- Covers a small inspection window in the side of a robot's cast aluminium elbow. A fitter opens it to hold a toothed belt and to feel its tension.
- Window: 20 mm wide, 46 mm high. Its centre is the datum.
- Seat: a flat milled face round the window, 34 mm wide and 78 mm high. It ends 16 mm from the datum on the side of a neighbouring cover and 18 mm on the other.
- The belt runs dry inside and must stay free of dust and spatter.
- No load beyond a knock; opened only for belt work.
- Must match the arm's paint. Yearly need: 300.

Little room at the sides and plenty above and below: that decides where the screws go. The lid is 31 × 74 mm. It overlaps the window by 5.5 mm at each side, enough for a bead of sealant, and stays inside the milled face. Above and below, the 14 mm overlap takes one M4 screw each, 61 mm apart.

Two screws suffice on a plate this small and make the window quick to open. The holes are 4.5 mm.

I cut it by laser from 2 mm 5052 sheet, which lies flat, does not rust if the paint is chipped, and is thick enough for screw heads to press the sealant evenly. A casting or moulding would need tooling for a shape that is only an outline and two holes. The corners have a 5 mm radius. After tumbling, it is painted like the housing.

The model, in CadQuery:

```python
"""Belt window lid, drawn where it sits on the elbow: the window's centre, on the milled face, is at (83, -110, 228).

Z is up, the lid's outer face looks to -Y, and the neighbouring cover lies toward -X."""

import cadquery as cq

ELBOW_RISE = 228
CLEARANCE = {3: 3.4, 4: 4.5, 5: 5.5, 6: 6.6, 8: 9, 10: 11, 12: 13.5, 16: 18}
BELT_WINDOW_AT = (83, ELBOW_RISE)
BELT_WINDOW_Y = -110
BELT_LID = (31, 74)
BELT_LID_T = 2
BELT_LID_SCREWS = [(0, 61 / 2), (0, -61 / 2)]

lid = (
    cq.Workplane("XZ", origin=(BELT_WINDOW_AT[0], BELT_WINDOW_Y, BELT_WINDOW_AT[1]))
    .rect(*BELT_LID)
    .extrude(BELT_LID_T)
    .edges("|Y")
    .fillet(5)
    .faces("<Y")
    .workplane()
    .pushPoints(BELT_LID_SCREWS)
    .hole(CLEARANCE[4])
)

result = lid
```
